During assembly, liquid epoxy and a 0.9 mm buffered fibre are fed from behind through this tube into a ferrule's barrel, and the epoxy mustn't reach the spring or the bore around it, then or during the cure at about 110 °C. The tube sits on the barrel's stem, which from its shoulder is 2.0 mm long and 1.28 mm across, with a barb of 1.34 mm halfway along. Both later slide back by up to 1.25 mm in a 1.65 mm bore, and the tube must stay inside the passage's rear end, 15.7 mm from that shoulder at rest. Each year takes 600,000.

PTFE suits both demands: epoxy hardly bonds to it, and it stands the 110 °C cure. It is sold as extruded tube, so the only operation is a cut to length.

The bore is 1.25 mm. It stretches by 0.03 mm over the stem and 0.09 mm over the barb, which holds the tube without glue, and it leaves 0.35 mm across for the buffer and the epoxy. With a wall of 0.125 mm the tube is 1.5 mm outside. Over the barb it swells to a little under 1.6 mm and still slides in the 1.65 mm bore.

The length is 14.4 mm. After the full 1.25 mm of travel its end is still just inside the passage, so it doesn't push on what lies behind.

The model, in CadQuery:

```python
"""Guide tube. x runs from the plug's nose toward the cable; the stem's shoulder, where the tube starts, is at x = 8.275."""

import cadquery as cq

COLLAR_END = 4.6
TAIL_D = 1.9
STROKE = 1.25  # the furthest that the barrel and the tube slide back
GUIDE_D, GUIDE_BORE, GUIDE_END = 1.5, 1.25, 22.7  # the tube is stretched over the stem's barb
SPRING_FITTED = 4.8
GUIDE_WAY = 1.65
SPIGOT_X = COLLAR_END + SPRING_FITTED
TAIL_END = SPIGOT_X - STROKE
STEM_X = TAIL_END + (TAIL_D - GUIDE_WAY) / 2

result = (
    cq.Workplane("YZ")
    .workplane(offset=STEM_X)
    .circle(GUIDE_D / 2)
    .circle(GUIDE_BORE / 2)
    .extrude(GUIDE_END - STEM_X)
)
```
